Design the roof over a drone's electronics. Heights count from the deck it stands on; x from the centre line, y aft.

M3 threads wait under the deck at (±73, −75.5) and (±73, 59). The body's rim below ends at height 2.1, with corners at (±50, −117), (±67, −100), (±67, 86) and (±57, 104), its front bowed out by 4. Between y −83.5 and 68.5 this rim is left out; the roof's sides stand 2.1 clear of the deck there, and air leaves by the gap.

A lid 79.2 wide and 3 thick lies with its underside at 40.1. It turns on two 2 mm pins, 16 long, at y −95.5 and that height, ends at y 95.5, and is lifted there by a finger. Hands reach the electronics through it between y −42 and 76. A tongue 14 wide hangs from the lid at the rear of that opening; its barb, at height 29.1, reaches y 76.8 and snaps the lid shut, as a magnet would disturb the compass below.

A 40 mm fan hangs with its top at 32.1, centred at y −68, with holes on a 32 mm square. Air also enters by lid slots at x 31 to 40 on each side, y −86 to −47. A tray on the fan's screws catches the rain that falls through and pipes it overboard; it spans x ±50, y −101 to −44, and its rim stands at height 28.1, behind y −62 at 37.6. Two 1.4 mm aerial leads leave at y 78, height 5.6. The front arms' latches, when lifted, rise 7.3 above the deck at x ±72 to ±80, y −64 to −45.

It sees rain and handling only. 150 a year.

Lid bed, hinge, fan duct and screw feet all belong to this one cover. At 150 a year a mould with slides for them is hard to repay, so I print it in PA12 powder with 1.8 mm walls and paint it.

- The screws lie outside the 67 mm flanks, so a shoulder on each side reaches x 80. Feet of 6.5 mm run down to the deck, and the screws clamp there instead of pulling on the seam.
- The hatch under the lid is 64 x 118 mm. A rim 1.2 mm wide and 1 mm high round it keeps out water that creeps under the lid.
- The fan hangs under a 38 mm duct with a 2 mm wall, by screws in four 2.3 mm holes.
- Windows let each hinge pin be laid in and pushed outward; they also drain the hinge into the rain tray.
- A hollow 26 mm wide under the lid's end gives room for the finger.
- The aerial leads lie in notches open to the seam, so the roof lifts off them; two wider notches clear the latches.

The model, in FreeCAD:

```python
"""Upper shell. The top of the deck, from which the brief counts heights, is at z = 432.9 here."""

import FreeCAD as App
import Part
from FreeCAD import Vector

CLEAR = {2: 2.4, 2.5: 2.9, 3: 3.4, 4: 4.5}
GLUE_GAP = 0.1  # play in bonded seats
FRONT_PIVOT, FRONT_SWEEP = (81, -55), -24
WALL = 1.8
BODY_X = 67
NOSE_X = 50
NOSE_Y = -117
NOSE_CROWN = 4
FLANK_Y = -100
HIP_Y = 86
TAIL_X = 57
TAIL_Y = 104
BAND_Z1 = 435
LID_Z = 476
ROOF_Z = 487
UPPER_LEAN = 8
PANEL_X = 40
PANEL_DEPTH = 2.2  # its rim is bevelled at 45 degrees
UPPER_PANEL_Z = 441
BROW = ((-100, LID_Z), (-116, 465))
RIDGE_FRONT, RIDGE_REAR = (49, -88, 485), (49, 96, 476.5)
ROOF_FACETS = [
    (RIDGE_FRONT, RIDGE_REAR, (0, 96, 476.5)),
    (RIDGE_FRONT, (0, -88, 485), (50, -111.5, 471.5)),
    (RIDGE_FRONT, RIDGE_REAR, (BODY_X, -80, 475.5)),
    (RIDGE_FRONT, (50, -111.5, 471.5), (BODY_X, -95, 465)),
    (RIDGE_REAR, (0, 96, 476.5), (50, TAIL_Y, 464)),
    (RIDGE_REAR, (BODY_X, 78, 467), (TAIL_X, TAIL_Y, 456)),
]
SPONSON_X = 80
SPONSON_Y = (-77, 62)
SPONSON_RAKE = 7.5
SPONSON_Z = (444, 452)
SHELL_SCREWS = [(s * 73, y) for y in (-75.5, 59) for s in (1, -1)]
SHELL_SEAT_Z = 437
LID_T = 3
LID_END = 95.5
LID_PIN_Y = -95.5
LID_PIN_D = 2
LID_PIN_L = 16
LID_WINDOW = (14, 31.5)  # each pin is laid in here and pushed outward
SCOOP = (26, 86, 458)  # width, front and floor of the finger room under the lid's end
LID_GAP = 0.4
LID_SLOT = (31, -86, -47)  # x, from y, to y
HATCH = (32, -42, 76)  # half width, from y, to y
COAMING = (1.2, 1)  # width and height of the rim that keeps rain out of the hatch
GRILLE_Y = -68
LID_SNAP = (14, 1.5, 0.7)  # width, thickness and play of the tongue that keeps the lid shut; no magnet lies near the compass
LID_BARB = (0.8, 462)  # bite and height of its barb: 10 N bend it, and 20 N lift the lid
FAN_T = 10
FAN_PITCH = 32
FAN_BORE = 38
FAN_Z = 455
AERIAL_Y = 78
AERIAL_WAY = (3.8, 438.5, 6)  # bore, height and bend radius of the lead's way
CORE_Z = 385
DECK_Z = 431
DECK_T = 1.9
DECK_TOP = DECK_Z + DECK_T
LATCH_W = 16
LATCH_NOTCH_X = -6


def grid(across, along, centre=(0, 0)):
    return [(centre[0] + s * across / 2, centre[1] + t * along / 2) for t in (-1, 1) for s in (1, -1)]


def both_sides(half):
    """A closed outline from its half at positive first coordinates."""
    return half + [(-p[0], *p[1:]) for p in reversed(half)]


FAN_SPOTS = grid(FAN_PITCH, FAN_PITCH, (0, GRILLE_Y))


def prism(points, direction):
    """A polygon, extruded along direction."""
    return Part.Face(Part.makePolygon(points + points[:1])).extrude(direction)


def block(x0, x1, y0, y1, z, height, radius=0):
    """A box that stands on height z; radius rounds its upright edges."""
    box = Part.makeBox(abs(x1 - x0), y1 - y0, height, Vector(min(x0, x1), y0, z))
    if radius:
        box = box.makeFillet(radius, [e for e in box.Edges if e.BoundBox.ZLength > height / 2])
    return box


def discs(diameter, spots, z, height):
    return [Part.makeCylinder(diameter / 2, height, Vector(x, y, z)) for x, y in spots]


def cross_bar(diameter, half, y, z):
    """A cylinder along x, half to each side."""
    return Part.makeCylinder(diameter / 2, 2 * half, Vector(-half, y, z), Vector(1, 0, 0))


def plan(z, inset=0, lean=0):
    """The body's outline at height z, with the nose drawn back by lean."""
    half = [(NOSE_X - 0.45 * inset, NOSE_Y + inset + lean), (BODY_X - inset, FLANK_Y + 0.4 * inset + lean), (BODY_X - inset, HIP_Y - 0.3 * inset),
            (TAIL_X - 0.6 * inset, TAIL_Y - inset)]
    corners = [Vector(x, y, z) for x, y in both_sides(half)]
    nose = Part.Arc(corners[-1], Vector(0, corners[0].y - NOSE_CROWN, z), corners[0]).toShape()
    return Part.Wire(Part.makePolygon(corners).Edges + [nose])


def facet_spaces(facets, inset):
    """The space outside each facet, on both sides."""
    for corners in facets:
        for s in (1,) if any(c[0] == 0 for c in corners) else (1, -1):
            a, b, c = (Vector(s * x, y, z) for x, y, z in corners)
            normal = (b - a).cross(c - a).normalize()
            if normal.dot(a - Vector(0, 0, CORE_Z)) < 0:
                normal = normal * -1
            space = Part.makeBox(600, 600, 300, Vector(-300, -300, 0))
            space.Placement = App.Placement(a - normal * inset, App.Rotation(Vector(0, 0, 1), normal))
            yield space


def nose_panel(inset):
    """The sunken panel of the nose, from its lower edge upward."""
    def back(z):
        return UPPER_LEAN * (z - BAND_Z1) / (ROOF_Z - BAND_Z1)

    edge_z, end_z = UPPER_PANEL_Z - inset, ROOF_Z - 1
    half, rim = PANEL_X - 2 + inset, edge_z - PANEL_DEPTH - 0.2
    floor = NOSE_Y - NOSE_CROWN * (1 - (PANEL_X / NOSE_X) ** 2) + PANEL_DEPTH + inset
    sections = []
    for z in (rim, end_z):
        points = [Vector(x, y, z) for x, y in both_sides([(half, floor + 1 + back(z)), (half + 10, floor - 9 + back(z))])]
        sections.append(Part.makePolygon(points + points[:1]))
    recess = Part.makeLoft(sections, True, True)
    body = [plan(z, inset + depth, back(z)) for z, depth in ((rim, -0.2), (edge_z, PANEL_DEPTH), (ROOF_Z, PANEL_DEPTH))]
    return recess.cut(Part.makeLoft(body, True, True))


def upper_form(inset):
    form = Part.makeLoft([plan(BAND_Z1, inset), plan(ROOF_Z, inset, UPPER_LEAN)], True, True)
    for space in facet_spaces(ROOF_FACETS, inset):
        form = form.cut(space)
    floor = LID_Z - (inset + LID_T if inset else 0)
    trough = both_sides([(PANEL_X + inset, floor), (PANEL_X + inset, LID_Z + 0.2), (PANEL_X + inset + 6, ROOF_Z + 1)])
    form = form.cut(prism([Vector(x, TAIL_Y + 1, z) for x, z in trough], Vector(0, -240, 0)))  # trough between the ridges
    brow = [(y + 0.6 * inset, z - 0.8 * inset) for y, z in BROW]
    brow += [(brow[1][0], ROOF_Z), (brow[0][0], ROOF_Z)]
    half = PANEL_X + inset
    form = form.cut(prism([Vector(-half, y, z) for y, z in brow], Vector(2 * half, 0, 0)))
    return form.cut(nose_panel(inset))


def sponson(s):
    """The shoulder along the upper shell, over the hinges."""
    corners = [(BODY_X - 1, SPONSON_Y[0] - SPONSON_RAKE), (SPONSON_X, SPONSON_Y[0]), (SPONSON_X, SPONSON_Y[1]),
               (BODY_X - 1, SPONSON_Y[1] + SPONSON_RAKE)]
    shoulder = prism([Vector(s * x, y, BAND_Z1) for x, y in corners], Vector(0, 0, SPONSON_Z[1] - BAND_Z1))
    section = [(BODY_X - 2, BAND_Z1), (SPONSON_X + 1, BAND_Z1), (SPONSON_X + 1, SPONSON_Z[0] - 0.5), (BODY_X - 2, SPONSON_Z[1])]
    return shoulder.common(prism([Vector(s * x, -100, z) for x, z in section], Vector(0, 200, 0)))


def hatch(z, height, more=0):
    return block(-HATCH[0] - more, HATCH[0] + more, HATCH[1] - more, HATCH[2] + more, z, height, 6 + more)


def pin_window(z, height, s):
    return block(s * LID_WINDOW[0], s * LID_WINDOW[1], LID_PIN_Y - LID_PIN_D / 2 - 0.3, LID_PIN_Y + LID_PIN_D / 2 + 0.3, z, height)


seat, pad, (scoop, scoop_y, scoop_z), (way, way_z, _) = LID_Z - LID_T, FAN_Z + FAN_T, SCOOP, AERIAL_WAY

room = upper_form(WALL)
room = room.cut(discs(FAN_BORE + 4, [(0, GRILLE_Y)], pad, 30))  # fan duct
room = room.cut(discs(7.5, FAN_SPOTS, pad, 30))
room = room.cut(block(-LID_SNAP[0] / 2 - 3, LID_SNAP[0] / 2 + 3, HATCH[2], HATCH[2] + 3, sum(LID_BARB), 30))  # strike of the lid's barb
room = room.cut(block(-NOSE_X - 1, NOSE_X + 1, LID_PIN_Y - 5.5, LID_PIN_Y + 5.5, seat - 5.5, 30))  # hinge beam
room = room.cut(block(-scoop / 2 - WALL, scoop / 2 + WALL, scoop_y - WALL, TAIL_Y + 9, scoop_z - WALL, 30, 3 + WALL))
hollow = both_sides([(SPONSON_X - WALL, BAND_Z1), (SPONSON_X - WALL, SPONSON_Z[0] - 1), (BODY_X - 3, SPONSON_Z[1] - 2)])
room = room.fuse(prism([Vector(x, SPONSON_Y[1] - 9, z) for x, z in hollow], Vector(0, -(SPONSON_Y[1] - SPONSON_Y[0] - 16), 0)))

shell = upper_form(0).fuse([sponson(1), sponson(-1)])
shell = shell.cut(room)
shell = shell.fuse(discs(6.5, SHELL_SCREWS, DECK_TOP, BAND_Z1 - DECK_TOP))  # feet on the deck
shell = shell.cut(discs(CLEAR[3], SHELL_SCREWS, DECK_TOP, 10))
shell = shell.cut(discs(6.2, SHELL_SCREWS, SHELL_SEAT_Z, 20))
shell = shell.cut(block(-PANEL_X + 0.1, PANEL_X - 0.1, LID_PIN_Y - LID_T - LID_GAP, LID_END + LID_GAP, seat, 4))  # the lid's bed
shell = shell.cut(block(-scoop / 2, scoop / 2, scoop_y, TAIL_Y + 9, scoop_z, 30, 3))
shell = shell.fuse(hatch(seat, COAMING[1], COAMING[0]))
shell = shell.cut(cross_bar(2 * (LID_T + LID_GAP) - 0.1, PANEL_X - 0.1, LID_PIN_Y, seat))
shell = shell.cut(cross_bar(LID_PIN_D + GLUE_GAP, PANEL_X + LID_PIN_L / 2, LID_PIN_Y, seat))
shell = shell.cut(hatch(pad, 20))
for s in (1, -1):  # air inlets under the lid's slots, and windows that also drain the hinge
    shell = shell.cut(pin_window(pad, seat - pad, s))
    shell = shell.cut(block(s * LID_SLOT[0], s * (PANEL_X - 1), *LID_SLOT[1:], pad, seat - pad))
shell = shell.cut(discs(FAN_BORE, [(0, GRILLE_Y)], pad, 20))
shell = shell.cut(discs(2.3, FAN_SPOTS, pad, 20))
for s in (1, -1):  # room for the front latches
    notch = block(LATCH_NOTCH_X - 2, 14, -LATCH_W / 2 - 1, LATCH_W / 2 + 1, DECK_Z, 10.5)
    notch = notch.rotated(Vector(0, 0, 0), Vector(0, 0, 1), 90 - s * (90 - FRONT_SWEEP))
    shell = shell.cut(notch.translated(Vector(s * FRONT_PIVOT[0], FRONT_PIVOT[1], 0)))
for s in (1, -1):  # notches for the aerial leads, open to the seam
    x, y0, y1 = s * BODY_X - 4, AERIAL_Y - way / 2, AERIAL_Y + way / 2
    sides = Part.makePolygon([Vector(x, y1, way_z), Vector(x, y1, BAND_Z1 - 1), Vector(x, y0, BAND_Z1 - 1), Vector(x, y0, way_z)])
    top = Part.Arc(Vector(x, y0, way_z), Vector(x, AERIAL_Y, way_z + way / 2), Vector(x, y1, way_z)).toShape()
    shell = shell.cut(Part.Face(Part.Wire(sides.Edges + [top])).extrude(Vector(8, 0, 0)))

result = shell.removeSplitter()
Part.show(result)
```
